- Holds a wheel bearing in its aluminium carrier and carries two brake calipers.
- Datum: the wheel's axis and the carrier's outer face, 96 × 88 mm.
- The bearing lies flush with that face: outer ring 64 mm, inner ring 48 mm outside.
- Carrier: M8 threads at (±37, ±31) mm and two 8 mm dowels at (39, 15) and (−39, −15).
- Calipers, one on each side: M8 threads at (±108, ±22). A hose or cable leaves each caliper's back at (±106, 0), and must stay connected when the caliper comes off.
- The disc runs 40 mm outboard of the face, in a rim of 133 mm inner radius.
- Brake torque: 800 N·m.
- Mud, water and brake heat.
- 40 a year.

One flat 10 mm plate in S355 does both jobs. It is laser cut, drilled, and reamed for the dowels. It is zinc-plated, as paint would creep under the screws and lose their tension.

The 56 mm centre hole clears the inner ring and leaves a 4 mm land on the outer one. The dowels take the brake torque. With the caliper's direct push, the worse one carries about 13 kN: 13,000 / (8 × 10) = 163 MPa against the plate.

The pads pull with about 8 kN, 35 mm outboard of the plate's middle, which twists the ear by 280 N·m. At the 77 mm section beside the slot that is about 120 MPa of shear.

Each ear is forked by a 16 mm slot that opens outward, so a caliper slides off with its hose or cable attached. The ears end at 121 mm, inside the rim.

The model, in CadQuery:

```python
"""Rear bearing plate."""

import cadquery as cq

BOTH = (-1, 1)

CLEAR = {3: 3.4, 4: 4.5, 5: 5.5, 6: 6.6, 8: 9, 10: 10.5, 12: 12.5}
BEARING_SHOULDER_D = 56
BEARING_PLATE_T, BEARING_SCREWS = 10, [(x * 37, y * 31) for x in BOTH for y in BOTH]
PLATE_DOWELS = [(s * 39, s * 15) for s in BOTH]
PLATE_DOWEL_HOLE = 8.05
CALIPER_SCREWS = [(108, s * 22) for s in BOTH]
HOSE_PORT = (106, 0)

ears = BOTH

# corners (x, y, radius) of a quarter of the outline
half = [(60, 44, 20), (121, 35, 12), (121, 8, 3), (HOSE_PORT[0] - 8, 8, 7.5)]
ear = [(x, -y) for x, y, r in half] + [(x, y) for x, y, r in half[::-1]]
corners = ear + [(-x, y) for x, y in ear[::-1]]

result = cq.Workplane("XY").polyline(corners).close().extrude(BEARING_PLATE_T)

for x, y, r in half:
    result = (
        result.edges("|Z")
        .filter(lambda e: abs(abs(e.Center().x) - x) < 0.01 and abs(abs(e.Center().y) - y) < 0.01)
        .fillet(r)
    )

result = (
    result.faces(">Z")
    .workplane(origin=(0, 0, 0))
    .hole(BEARING_SHOULDER_D)
    .pushPoints(PLATE_DOWELS)
    .hole(PLATE_DOWEL_HOLE)
    .pushPoints(BEARING_SCREWS + [(s * x, y) for s in ears for x, y in CALIPER_SCREWS])
    .hole(CLEAR[8])
)
```
